- Supports one end of a furnace's loose alumina work tube, and screens live heater ends from anyone who reaches in while the tube is out.
- Datum: the furnace axis and the hot face of the end boards, outward positive.
- Boards: soft fibre, from 0 to 80 mm; the guide sits in them and is cemented into the outer one.
- Work tube: 86 mm outside, up to 1% oversize and slightly bowed. It slides through by hand and rests by its own weight.
- Live rods surround the guide. Their sleeves' flanges leave 110 mm clear.
- End cover: entry hole 100 mm. Inside it a ceramic recess 118 mm across runs from 209 to 221 mm; the cover must come off without touching the guide.
- Test finger: 12 mm thick.
- Load: about 70 N, with a loaded tray at the tube's mouth.
- Hot end about 1050 °C, estimated.
- Two per furnace: 120 a year.

A bowed tube would jam in a long close bore, so the tube touches only a land 10 mm long. The land is 89 mm across, 1.5 mm clear all round. With a tube 1% large and a land fired 1% small, 1.25 mm still remains across. Elsewhere the bore is 94 mm and clears the resting tube's underside by 2.5 mm. A 15 mm ramp on each side lifts the tube's nose onto the land.

The land is centred 40 mm from the hot end, in the middle of the boards, so the load does not lever on the cement.

The guide, 104 mm across and 215 mm long, ends 6 mm inside the cover's recess. It leaves 7 mm around and 6 mm at its end, too little for a 12 mm finger, yet the cover never touches it.

Cordierite ceramic insulates electrically, stands the heat and tolerates uneven heating. Slip casting needs only plaster moulds for 120 a year, but leaves an even wall, where this one grows from 5 mm to 7.5 mm at the land. So the guide is cast about 10 mm thick, and its bore, ramps and land are turned before firing.

CAD program (CadQuery, mm):

```python
"""Tube guide. Its land carries the work tube, and its wall shuts the rods' live ends off from the cap's hole, with the tube in or out."""

import cadquery as cq

TUBE_D = 86
TUBE_PLAY = 1.5  # all round in the lands
GUIDE_D = 104
GUIDE_L = 215
GUIDE_LAND_AT, GUIDE_LAND, GUIDE_RAMP = 40, 10, 15  # the land lies in the middle of the seat, with a ramp on each side
GUIDE_BORE, GUIDE_LEAD = 94, 1.5  # it clears the tube's underside by 2.5, where a bowed tube needs 1.5

land, bore, half = TUBE_D / 2 + TUBE_PLAY, GUIDE_BORE / 2, GUIDE_LAND / 2
result = (
    cq.Workplane("XZ")
    .polyline([
        (bore, 0),
        (GUIDE_D / 2, 0),
        (GUIDE_D / 2, GUIDE_L),
        (bore, GUIDE_L),
        (bore, GUIDE_LAND_AT + half + GUIDE_RAMP),
        (land, GUIDE_LAND_AT + half),
        (land, GUIDE_LAND_AT - half),
        (bore, GUIDE_LAND_AT - half - GUIDE_RAMP),
    ])
    .close()
    .revolve(360, (0, 0), (0, 1))
    .faces("<Z or >Z")
    .edges()
    .chamfer(GUIDE_LEAD)
)
```
